Guests look at this white back wall of a robot cocktail bar all evening, and drinks splash on it. Datum: the bar's centre line, and the frame's underside as height zero.
- Fronts of four steel posts, 60 wide, at x = ±200 and ±1,290, give it its support.
- Counter: top at 195, 2,840 wide, its rear edge 62 mm before the posts. No corner there that holds dirt.
- Canopy: underside at 1,650.
- Behind it: two displays centred at x = ±745 and height 949.5, each with a picture about 885 × 500; two drink recesses below them, up to 1,026 wide, between heights 247 and 680; a washing niche in the middle, between the inner posts.
- Room temperature varies by 20 K.
- Wiped daily; spirits.
- One per bar, 30 a year.

One seamless sheet is easiest to wipe, so the wall is a single piece of white cast acrylic, 12 mm thick and 2,840 mm wide. It is laser-cut, and its lower edge is bent hot over a form into a cove of 40 mm radius, which runs out level with the counter's top. No corner is left to scrub.

Five openings are cut: two of 862 × 441 mm for the displays, two of 862 × 397 mm for the recesses, and a niche 198 mm wide. All are smaller than what stands behind them, so edges and posts stay hidden. This also hides 10 to 30 mm of each picture's edge. Their 28 mm corner radii keep cracks from starting.

Over 20 K the sheet grows by about 4 mm (2,840 × 70 × 10⁻⁶ × 20). It therefore has no screw holes and is held by elastic adhesive. At the outer posts the sheet slides by 1.5 mm (1,290 × (70 − 12) × 10⁻⁶ × 20). It also grows 1.7 mm more in height than the posts (1,452 × 58 × 10⁻⁶ × 20), so at the tops of the outer posts it moves by 2.3 mm in all (√(1.5² + 1.7²)). Glued at the middle of the room's temperature range, it moves half as far either way, 1.1 mm, which beads 3 mm thick can take. With a flat lip of 10 mm in front of the cove, its back would lie flat on the posts and leave the adhesive no room; the lip is therefore 7 mm, and the wall stands 3 mm before the posts. Behind the openings' edges the same gap is closed against splashes: with neutral silicone at the linings of recesses and niche, with soft foam strip at the displays. A sheet that reached up to the canopy would jam against it as it grows, so the top edge ends 3 mm lower, at 1,647. Spirits craze stressed acrylic, so it is annealed and lacquered.

The model, in build123d:

```python
"""Wall. x and z count from the bar's centre line and the frame's underside; y counts back from the arms' upright axes, and the posts' fronts are at y = 597."""

from build123d import *

RAIL = 60
BEARER = 120
COUNTER = RAIL + BEARER + 15
HALF_WIDTH = 1420
WALL_Y = 582  # leaves 3 between the wall's back and the posts, for the adhesive
WALL_T = 12
COVE = 40
RECESS_X, RECESS_Z, SCREEN_Z, NICHE, CORNER = (314, 1176), (265, 662), (729, 1170), 99, 28
CANOPY_Z = 1650
WALL_TOP = CANOPY_Z - 3  # room to grow
Y = Vector(0, 1, 0)
CUT = Mode.SUBTRACT


def outline(*corners):
    """A face through corners (u, v) or (u, v, radius)."""
    with BuildSketch() as sketch:
        points = [c[:2] for c in corners]
        area = sum(a[0] * b[1] - a[1] * b[0] for a, b in zip(points, points[1:] + points[:1]))
        Polygon(*(points if area > 0 else points[::-1]), align=None)
        for u, v, radius in (c for c in corners if len(c) > 2):
            fillet(sketch.vertices().sort_by_distance((u, v, 0))[0], radius)
    return sketch.face()


def window(u0, u1, v0, v1, radius):
    return outline((u0, v0, radius), (u1, v0, radius), (u1, v1, radius), (u0, v1, radius))


def across(face, y0, y1):
    """A front view (x, z) drawn out from y0 to y1."""
    return Solid.extrude(Plane.XZ.offset(-max(y0, y1)) * face, -Y * abs(y1 - y0))


WALL_BACK = WALL_Y + WALL_T
COUNTER_BACK = WALL_Y - COVE - 7  # a flat lip of 7 meets the counter


def wall_openings():
    spans = [RECESS_X, (-RECESS_X[1], -RECESS_X[0])]
    return [window(*x, *z, CORNER) for x in spans for z in (RECESS_Z, SCREEN_Z)] + [window(-NICHE, NICHE, *RECESS_Z, CORNER)]


with BuildPart() as wall:
    section = outline((COUNTER_BACK, COUNTER), (WALL_Y, COUNTER, COVE), (WALL_Y, WALL_TOP), (WALL_BACK, WALL_TOP), (WALL_BACK, COUNTER - WALL_T, COVE + WALL_T), (COUNTER_BACK, COUNTER - WALL_T))
    extrude(Plane.YZ * section, HALF_WIDTH, both=True)
    add([across(opening, WALL_Y - 1, WALL_BACK + 1) for opening in wall_openings()], mode=CUT)

result = wall.part
```
